- The sliding table of a 3D printer. It carries a heater and a print of up to 0.5 kg.
- Datum: the table's centre; x right, y back.
- Rod clamps below: M3 screws at x ±85.5, y −134 and +136.
- Belt anchors below: M3 screws at x 12.5 and 33, y −138 and +136.
- Heater on top: 166 mm square, centred at y −47, M3 screws on a 157 mm square, 105 °C.
- Under the heater: power leads soldered at x ±8, y 33; a temperature sensor near its centre; a cut-out of 7.5 × 20 × 3.8 mm from y −43 to −23, its leads going back.
- A 2.5 mm cable tie holds the leads at (−5, 72).
- Columns on both sides leave 202 mm. Length 350 mm at most.
- 200 a year.

I choose 6 mm plywood: it is light to accelerate, and it insulates the clamps and anchors from the heater. A laser cuts the outline and windows; the 3.4 mm holes are drilled in a jig.

The size follows from the screws. At 186 × 294 mm, the rod clamps' screws lie 7.5 mm from the sides, and each side, stepped in by 1.5 mm between the clamps, keeps 9.5 mm from its column.

Only the corners are held, so the sheet must span 270 mm lengthwise. With 5 N in the middle and a modulus of 7,000 MPa, it sags 5 × 270³ / (48 × 7,000 × 3,348) = 0.09 mm; the sag across and the windows add to that.

Two windows serve the heater's underside. One of 14 × 50 mm clears sensor and cut-out, which is thinner than the sheet. One of 24 × 44 mm opens under the soldered leads and runs on behind the heater. Two holes 7.2 mm apart take the tie.

The model, in CadQuery:

```python
"""Bed."""

import cadquery as cq

SIDES = (1, -1)
CLEAR = {3: 3.4, 4: 4.5, 8: 8.4}
ANCHOR_XS = (12.5, 33)
ANCHOR_YS = (-194, 80)
BED_W = 186
BED_L = 294
BED_T = 6
BED_Y = -56
BED_CORNER_R = 5
BED_EAR_L, BED_WAIST, BED_WAIST_RAMP = 41, 1.5, 3  # the sides step in between the rod ends
BED_WINDOW_AT, BED_WINDOW, BED_SPARE_HOLES = (0, 45), (24, 44, 3), [(86, -17), (-86, -17)]  # window: width, length, corner
BED_TIE_AT = (-5, 16)
BED_TIE_HOLES = 7.2
ROD_END_SCREW_X, ROD_END_YS = 85.5, (-190, 80)
HEATER_Y = -103
HEATER_HOLES = 157
SENSOR_WINDOW_AT, SENSOR_WINDOW = (0, HEATER_Y - BED_Y + 19), (14, 50, 3)
HEATER_SCREWS = [(x, HEATER_Y + y) for x in (-HEATER_HOLES / 2, HEATER_HOLES / 2) for y in (-HEATER_HOLES / 2, HEATER_HOLES / 2)]
ROD_END_SCREWS = [(side * ROD_END_SCREW_X, y) for side in SIDES for y in ROD_END_YS]
BED_HOLES = [(x, y - BED_Y) for x, y in HEATER_SCREWS + BED_SPARE_HOLES + ROD_END_SCREWS + [(x, y) for x in ANCHOR_XS for y in ANCHOR_YS] + [(BED_TIE_AT[0] + side * BED_TIE_HOLES / 2, BED_TIE_AT[1]) for side in SIDES]]


def bed_waist(side):
    """The step in one side, anticlockwise round the bed."""
    edge, ear = BED_W / 2, BED_L / 2 - BED_EAR_L
    return [(side * x, side * y) for x, y in ((edge, -ear), (edge - BED_WAIST, BED_WAIST_RAMP - ear), (edge - BED_WAIST, ear - BED_WAIST_RAMP), (edge, ear))]


bed = cq.Workplane("XY").rect(BED_W, BED_L).extrude(BED_T).edges("|Z").fillet(BED_CORNER_R)
for side in SIDES:
    bed = bed.cut(cq.Workplane("XY").polyline(bed_waist(side)).close().extrude(BED_T))
for at, (width, length, corner) in ((BED_WINDOW_AT, BED_WINDOW), (SENSOR_WINDOW_AT, SENSOR_WINDOW)):
    bed = bed.cut(cq.Workplane("XY").center(*at).rect(width, length).extrude(BED_T).edges("|Z").fillet(corner))
bed = bed.cut(cq.Workplane("XY").pushPoints(BED_HOLES).circle(CLEAR[3] / 2).extrude(BED_T))

result = bed
```
